- Ends a manipulator's forearm, and carries everything that hangs below: wrist, tool and pipe.
- Datum: centre of the flange's lower face.
- On top stands the forearm's steel pipe, 101.6 outside with a 3 mm wall.
- From below a bearing housing is offered up. Its 97.9 spigot rises 5 above the datum and must be centred. The plate round it has six M8 threads on a 130 circle, the first at 30°.
- Air hoses and a union pass up through the middle.
- Load: 1.8 kN downward, 200 N m of bending when the pipe is gripped off its middle, and 100 N m of twist from a brake.
- 60 a year, used indoors.

The housing's threads are below, so the screws come from above, close beside the pipe. That sets the shape: 155 outside, 15 thick, with six counterbores of 15 for M8 heads on the 130 circle. Their rims stay 6.7 from the pipe, room for its weld, and 5 from the edge.

The counterbores couldn't be cut with the pipe standing there. They are made in the loose plate. After welding, the bore and the 9 mm through holes are finished from the free lower face, so the register is true in spite of the weld.

The bore is 98, which gives the spigot 0.1 of play, with a 1 mm lead-in. The worst screw takes 1.8 kN/6 + 4 × 200 N m / (6 × 0.13 m) = 1.3 kN, little for an M8. S355 matches the pipe; the blank is cut by laser.

The part in build123d (millimetres):

```python
"""Forearm flange."""

import math
from build123d import *

CLEAR = {4: 4.5, 5: 5.5, 6: 6.6, 8: 9, 10: 11, 12: 13.5, 16: 17.5}
COUNTERBORE = {6: 11, 8: 15, 10: 18, 12: 20, 16: 26}
LEAD_IN = 1
WRIST_FLANGE_D = 155
WRIST_FLANGE_T = 15
WRIST_SPIGOT_D = 98
WRIST_CIRCLE = 130
DOWN = (Align.CENTER, Align.CENTER, Align.MAX)
SUB = Mode.SUBTRACT


def sin(angle):
    return math.sin(math.radians(angle))


def cos(angle):
    return math.cos(math.radians(angle))


def ring(circle, count, start=0):
    return [(circle / 2 * cos(start + k * 360 / count), circle / 2 * sin(start + k * 360 / count)) for k in range(count)]


def broken(profile):
    """The (radius, z) points of a profile of (diameter, z) or (diameter, z, chamfer)."""
    corners, points = [Vector(p[0] / 2, p[1]) for p in profile], []
    for k, (corner, given) in enumerate(zip(corners, profile)):
        if len(given) > 2:
            points += [corner + (other - corner).normalized() * given[2] for other in (corners[k - 1], corners[(k + 1) % len(corners)])]
        else:
            points.append(corner)
    return [(p.X, p.Y) for p in points]


def section(profile):
    """The half section of a round piece, to be revolved about Z."""
    with BuildSketch(Plane.XZ) as half:
        Polygon(*broken(profile), align=None)
    return half.sketch


def blind(d, depth):
    Cylinder(d / 2, depth, align=DOWN, mode=SUB)


def sunk(d):
    """Clearance hole and counterbore for ISO 4762."""
    Hole(CLEAR[d] / 2)
    blind(COUNTERBORE[d], d + 1)


def bevel(d, size, z=0, way=1):
    """Opens the mouth of the central bore at 45 degrees; way is 1 where the metal lies above z."""
    revolve(section([(0, z), (d + 2 * size, z), (d, z + way * size), (0, z + way * size)]), Axis.Z, mode=SUB)


def on(z, points):
    return Locations(*[(x, y, z) for x, y in points])


WRIST_HOLES = ring(WRIST_CIRCLE, 6, 30)

with BuildPart() as part:
    with BuildSketch():
        Circle(WRIST_FLANGE_D / 2)
        Circle(WRIST_SPIGOT_D / 2, mode=SUB)
    extrude(amount=WRIST_FLANGE_T)
    bevel(WRIST_SPIGOT_D, LEAD_IN)
    with on(WRIST_FLANGE_T, WRIST_HOLES):
        sunk(8)

result = part.part
```
